Inside a model catamaran, the battery and the motor's mounts need a firm floor above the tunnel between the hulls.

Datum: x from the transom, y from the centre line, z above the keels.
- The tunnel roof is a shallow V. It is level only from y 44 to 55 each side, at z 33.2, and the part is fixed there.
- Battery: 160 x 47 x 25 mm, 420 g, from x 213 to 373 on the centre line. Two 16 mm straps at x 234 and 294 pass round it and beneath the floor. Landings load it with ten times its weight.
- Motor with its cooling coil: 44 mm diameter. Its axis is at z 44 where it begins, at x 141, and rises 8° forward. It must draw out forward along that axis.
- Two motor mounts screw down at x 148, y ±27, into M3 T-nuts with 4.2 mm barrels 2.8 mm long.
- A speed controller, 38 x 28 mm, stands at x 188, y 44.
- Damp; 1,500 a year.

A flat board with many openings suits laser-cut plywood. At 3 mm it just houses the T-nuts' barrels, and their prongs bite in wood. Varnish keeps the damp out.

The board runs from x 142 to 380 and is 120 mm wide, so it covers both level strips of the roof. Under a hard landing each strip carries 21 N, 32 mm outboard of the battery's load. That is 670 N mm on the 134 mm of full board, or about 3.3 MPa.

The motor hangs partly below the board, so a slot 44 mm wide runs forward to x 218. The coil's underside climbs past the board's top at about x 242. A narrower slot, 26 mm wide, therefore continues to x 246, and the motor slides out along its own axis. The battery's aft end rests on the strips beside it.

Four slots, 21 x 4 mm, let the straps through right beside the battery.

The part in FreeCAD (millimetres):

```python
"""Battery tray. x and y run from the transom and the centre line; the board's underside is drawn at z = 0, and lies 33.2 above the keels."""

import FreeCAD as App
import Part
from FreeCAD import Vector

BOW_START = 380
SHAFT_ANGLE = 8                       # the input shaft rises forward
PIVOT_X, PROP_Z = -9, 9               # the steering axis, and the centre of the drive's universal joint on it, above the keels
PLATE_AT = 151
EAR_UP = 31.5
EAR_HOLE = 12
FOOT_Y = 27
TRAY, TRAY_HALF_WIDTH = 3, 60
BATTERY_TRAY_X = (142, BOW_START)
MOTOR_SLOTS = [(218, 22), (246, 13)]
T_NUT_D = 4.2
BATTERY_SIZE = (160, 47, 25)
STRAPS_X = (234, 294)
STRAP = (16, 1.2)
STRAP_SLOT = 4
JOINT = Vector(PIVOT_X, 0, PROP_Z)
SHAFT_TILT = App.Rotation(Vector(0, 1, 0), -SHAFT_ANGLE)
SHAFT_WAY = SHAFT_TILT.multVec(Vector(1, 0, 0))
SHAFT_UP = SHAFT_TILT.multVec(Vector(0, 0, 1))


def on_shaft(along, up=0, across=0):
    """A place on the input shaft: z runs forward along it, x up toward the motor."""
    turn = App.Rotation(SHAFT_UP, SHAFT_WAY.cross(SHAFT_UP), SHAFT_WAY, "ZXY")
    return App.Placement(JOINT + SHAFT_WAY * along + SHAFT_UP * up + Vector(0, across, 0), turn)


def rounded_plate(x_min, x_max, half_width, radius):
    """A plate as thick as the tray, centred on y = 0, with rounded corners."""
    plate = Part.makeBox(x_max - x_min, 2 * half_width, TRAY, Vector(x_min, -half_width, 0))
    corners = [e for e in plate.Edges if e.BoundBox.ZLength > TRAY / 2]
    return plate.makeFillet(radius, corners)


def slot(x, y, length, width):
    """A round-ended slot along x, centred on (x, y), through the tray."""
    r = width / 2
    a = length / 2 - r
    outline = Part.Wire([
        Part.LineSegment(Vector(x - a, y - r, 0), Vector(x + a, y - r, 0)).toShape(),
        Part.Arc(Vector(x + a, y - r, 0), Vector(x + a + r, y, 0), Vector(x + a, y + r, 0)).toShape(),
        Part.LineSegment(Vector(x + a, y + r, 0), Vector(x - a, y + r, 0)).toShape(),
        Part.Arc(Vector(x - a, y + r, 0), Vector(x - a - r, y, 0), Vector(x - a, y - r, 0)).toShape(),
    ])
    return Part.Face(outline).extrude(Vector(0, 0, TRAY))


EAR = on_shaft(PLATE_AT + EAR_HOLE, EAR_UP).Base           # on the axis of the screws that hang the motor between its mounts
FOOT_SCREWS = [(EAR.x, way * FOOT_Y) for way in (1, -1)]

tray = rounded_plate(BATTERY_TRAY_X[0], BATTERY_TRAY_X[1], TRAY_HALF_WIDTH, 4)
for end, half in MOTOR_SLOTS:
    tray = tray.cut(rounded_plate(2 * BATTERY_TRAY_X[0] - end, end, half, 5))
for x in STRAPS_X:
    for way in (1, -1):
        tray = tray.cut(slot(x, way * (BATTERY_SIZE[1] + STRAP_SLOT) / 2, STRAP[0] + STRAP_SLOT + 1, STRAP_SLOT))
for x, y in FOOT_SCREWS:
    tray = tray.cut(Part.makeCylinder(T_NUT_D / 2, TRAY, Vector(x, y, 0)))

result = tray.removeSplitter()
Part.show(result)
```
